Design the shaft that drives a screw jack's bronze wheel and passes the drive on to a second jack. Positions run along its axis from the wheel's middle, positive away from the motor. The wheel has 24 right-hand teeth of module 2.5 and 20 degrees pressure angle, a 65.2 mm throat diameter and its axis 45 mm away; the ratio is 24:1 and the lead angle 4.8 degrees. Taper bearings sit in a 42 mm barrel: 25 x 42 x 12 with its outer face at -45, and 20 x 42 x 15 with its outer face at +45. Lip seals for 25 and 20 mm shafts run just outside them. The motor's 14 mm shaft reaches from -88 to -58, with a 5 mm key from -84 to -62. A coupling for 16 mm with a 5 mm key goes on the other end, up to +96. The shaft turns at 1,370 rpm, carries 10 N m and 2 kN of thrust either way, and must come out towards the motor for service. Yearly need: 1,000.

The shaft is turned from 42CrMo4 and the worm cut on the lathe. Nitriding hardens the flanks with little distortion, so they are only polished; the bearing seats are ground. The lands under the two lip seals are plunge-ground, as a turned spiral can pump grease past the lips.

A single-start worm of 34.8 mm tip diameter passes the 42 mm barrel. Its 36 mm length, less a 2 mm chamfer at each end, spans nearly all of the 35 mm over which the wheel's throat circle overlaps it. Necks of 23.5 mm, just under the thread root, give the tool 9 mm of run-out at each end.

The 25 mm seat is 0.01 mm over size and holds its bearing. The 20 mm seat is 0.01 mm under, so that cone slides off and the shaft can leave towards the motor.

The motor shaft enters a 14.05 mm socket, 33 mm deep, with 2.8 mm of wall at the keyway's corners. A 3 mm wide groove behind the keyway clears the slotting tool's chips and leaves 2.7 mm. The free end is 16 mm by 34 mm with a 28 mm keyseat.

The model, in build123d:

```python
"""Worm shaft."""

from math import cos, pi, radians, tan
from build123d import *

UP = (Align.CENTER, Align.CENTER, Align.MIN)
DOWN = (Align.CENTER, Align.CENTER, Align.MAX)
K6 = 0.01
G6 = 0.01
MODULE = 2.5
TEETH = 24
PRESSURE_ANGLE = 20
LEAD_ANGLE = 4.8
CENTRES = 45
WORM_LEAD = pi * MODULE / cos(radians(LEAD_ANGLE))
WHEEL_D = WORM_LEAD * TEETH / pi
WORM_D = 2 * CENTRES - WHEEL_D
WORM_TIP, WORM_ROOT, WORM_L = WORM_D + 2 * MODULE, WORM_D - 2.5 * MODULE, 36
WORM_FLOOR = WORM_LEAD / 2 - 2.5 * MODULE * tan(radians(PRESSURE_ANGLE))
CENTRE_D = 5                                # 60 degree centre holes
CENTRE_DEPTH = CENTRE_D / 2 / tan(radians(30))
FREE_BEARING = (20, 42, 15)                 # ISO 355, 32004
DRIVE_BEARING = (25, 42, 12)                # ISO 355, 32905
CUP_X = 45
BARREL_L = 101
BELL_L = 37.5
MOTOR_X = -BARREL_L / 2 - BELL_L
SHAFT_D, SHAFT_L, SHAFT_END = 16, 34, 96
KEY, KEY_SEAT, KEY_HUB, KEY_L, KEY_X = 5, 3, 2.3, 28, 78                     # DIN 6885
SEAT_P9, KEYWAY_D10 = KEY - 0.03, KEY + 0.05                                 # a key is tight in its shaft and slides in its hub
SOCKET_D, SOCKET_X, SOCKET_DEPTH = 14, MOTOR_X + 2, 33                       # IEC 71 shaft
SOCKET_E8 = SOCKET_D + 0.05                 # the standard shaft keeps its size, so this fit is in the hole
KEYWAY_L, CHIP_D, CHIP_W = 27, 19.5, 3      # room for the slotting tool
RUN_OUT, RUN_OUT_D, SHOULDER_D = 9, 23.5, (30, 24.5)
LAND_UNDER, UNDERCUT_W, UNDERCUT = 0.1, 2, 0.3


def drilled(d, depth):
    """A blind hole with the drill's point, from z = 0 down."""
    with BuildPart() as hole:
        with BuildSketch(Plane.XZ):
            Polygon((0, 0), (0, -depth - d / 2 * tan(radians(20))), (d / 2, -depth), (d / 2, 0), align=None)
        revolve(axis=Axis.Z)
    return hole.part


def groove_turn(floor_r, mouth_r, floor_w, angle, lead):
    """One right-hand turn of a thread's groove, starting on +X at z = 0."""
    mouth_w = floor_w + 2 * abs(mouth_r - floor_r) * tan(radians(angle / 2))
    with BuildPart() as turn:
        with BuildSketch(Plane.XZ):
            Polygon((floor_r, -floor_w / 2), (mouth_r, -mouth_w / 2), (mouth_r, mouth_w / 2), (floor_r, floor_w / 2), align=None)
        sweep(path=Edge.make_helix(lead, lead, floor_r), is_frenet=True)
    return turn.part


def worm_steps():
    """The worm shaft as (diameter, from, to), starting at the motor end."""
    drive, free = -CUP_X + DRIVE_BEARING[2], CUP_X - FREE_BEARING[2]
    neck = WORM_L / 2 + RUN_OUT
    return [(DRIVE_BEARING[0] - LAND_UNDER, SOCKET_X, -CUP_X),
            (DRIVE_BEARING[0] + K6, -CUP_X, drive - UNDERCUT_W),
            (DRIVE_BEARING[0] - 2 * UNDERCUT, drive - UNDERCUT_W, drive),
            (SHOULDER_D[0], drive, -neck),
            (RUN_OUT_D, -neck, -WORM_L / 2),
            (WORM_TIP, -WORM_L / 2, WORM_L / 2),
            (RUN_OUT_D, WORM_L / 2, neck),
            (SHOULDER_D[1], neck, free),
            (FREE_BEARING[0] - 2 * UNDERCUT, free, free + UNDERCUT_W),
            (FREE_BEARING[0] - G6, free + UNDERCUT_W, CUP_X),   # this cone slides off, so that worm and wheel come out
            (FREE_BEARING[0] - LAND_UNDER, CUP_X, SHAFT_END - SHAFT_L),
            (SHAFT_D, SHAFT_END - SHAFT_L, SHAFT_END)]


with BuildPart() as worm:
    for d, start, end in worm_steps():
        with Locations((0, 0, start)):
            Cylinder(d / 2, end - start, align=UP)
    for z, size in ((SOCKET_X, 1), (-WORM_L / 2, 2), (WORM_L / 2, 2), (SHAFT_END - SHAFT_L, 1), (SHAFT_END, 1)):
        chamfer(worm.edges().filter_by(GeomType.CIRCLE).filter_by_position(Axis.Z, z - 0.1, z + 0.1).sort_by(SortBy.RADIUS)[-1], size)
    # the flanks are nitrided, which keeps their form, and polished, not quenched and ground
    with Locations(*[(0, 0, (k + 0.25) * WORM_LEAD) for k in range(-3, 3)]):
        add(groove_turn(WORM_ROOT / 2, WORM_TIP / 2 + 0.3, WORM_FLOOR, 2 * PRESSURE_ANGLE, WORM_LEAD), mode=Mode.SUBTRACT)
    with BuildSketch(Plane.YZ.offset(SHAFT_D / 2)):
        with Locations((0, KEY_X)):
            SlotOverall(KEY_L, SEAT_P9, rotation=90)
    extrude(amount=-KEY_SEAT, mode=Mode.SUBTRACT)
    with Locations((0, 0, SHAFT_END)):
        Cone(0, CENTRE_D / 2, CENTRE_DEPTH, align=DOWN, mode=Mode.SUBTRACT)
    with Locations(Location((0, 0, SOCKET_X), (0, 180, 0))):
        add(drilled(SOCKET_E8, SOCKET_DEPTH), mode=Mode.SUBTRACT)
    with Locations((0, 0, SOCKET_X)):
        Box(SOCKET_D / 2 + KEY_HUB, KEYWAY_D10, KEYWAY_L, align=(Align.MIN, Align.CENTER, Align.MIN), mode=Mode.SUBTRACT)
    with Locations((0, 0, SOCKET_X + KEYWAY_L)):
        Cylinder(CHIP_D / 2, CHIP_W, align=UP, mode=Mode.SUBTRACT)

result = worm.part
```
